Each pole of a 15 A breaker has a trip magnet: a coil on an iron core pulls in a hinged armature, which releases the latch. This part holds the core and leads its flux back to the armature.
- Heights are from the chamber's floor, distances from the plane on which the core seats.
- Core: 8 mm in diameter, 11.8 mm long, axis at height 13, with a 4 mm spigot behind its seat.
- Coil: 18 mm across, round the core.
- Armature: at rest 14.5 mm in front, its lower edge at height 4; it swings in to the core's end.
- Floor: a 3.4 mm hole for a screw from below, 7 mm in front.
- Room: 19 mm wide. A crossbar turns 6 mm behind the plane.
- Coil of 8 turns: meant to trip at 220 to 280 A (to be tested), and sees a 14 kA fault for milliseconds.
- Air of 0 to 50 °C outside the breaker.
- 9,000 a year.

The flux needs iron from the back of the core round to the armature, and the core needs a firm seat. One bent strip gives both.

I stamp it from 2 mm DC01, 14 mm wide, bend it to an L and zinc plate it. This soft steel carries flux well and keeps little magnetism afterwards. At 9,000 a year a small die pays.

The upright is 18 mm high, 1 mm above the core's edge. Its reamed 4 mm hole takes the spigot, which is upset behind it; 4 mm remain between the upright's back and the crossbar, enough for that head.

The foot runs forward 11 mm under the coil and ends 0.8 mm short of the core's end, close to the armature's lower edge, so the return gap is short. The coil's underside is at height 4, so a 2 mm foot leaves 2 mm. A nut wouldn't fit there, so I tap the foot M3, which gives four turns of thread.

The model, in OpenSCAD:

```openscad
// Trip yoke. Its origin is on the floor, under the face that carries the core.

$fn = 96;
eps = 0.01;

SHEET = 2;  // the strip's thickness
BEND_R = 2;
M3 = 3;
BREAKER_FLOOR = 8;
TRIP_CORE_Y = [-36, -24];
TRIP_CORE_Z = 21;
TRIP_SPIGOT = 4;
TRIP_YOKE_W = 14;
TRIP_YOKE_H = 18;
TRIP_YOKE_SCREW = -31;

foot = TRIP_CORE_Y[0] + 1 - TRIP_CORE_Y[1];

// The points of an arc about a centre, from one angle to another.
function arc(r, start, end, centre, n = $fn / 4) =
    [for (i = [0:n]) let (a = start + (end - start) * i / n) centre + r * [cos(a), sin(a)]];

// The section of the bent strip: the foot runs along x, the upright along y.
module strip() {
    centre = [-BEND_R, SHEET + BEND_R];
    polygon(concat(
        [[foot, 0]],
        arc(BEND_R + SHEET, -90, 0, centre),
        [[SHEET, TRIP_YOKE_H], [0, TRIP_YOKE_H]],
        arc(BEND_R, 0, -90, centre),
        [[foot, SHEET]]
    ));
}

module bore(d) {
    translate([0, 0, -eps])
        cylinder(d = d, h = SHEET + 2 * eps);
}

difference() {
    rotate([90, 0, 90])
        linear_extrude(TRIP_YOKE_W, center = true)
            strip();
    translate([0, 0, TRIP_CORE_Z - BREAKER_FLOOR])
        rotate([-90, 0, 0])
            bore(TRIP_SPIGOT);
    translate([0, TRIP_YOKE_SCREW - TRIP_CORE_Y[1], 0])
        bore(M3);
}
```
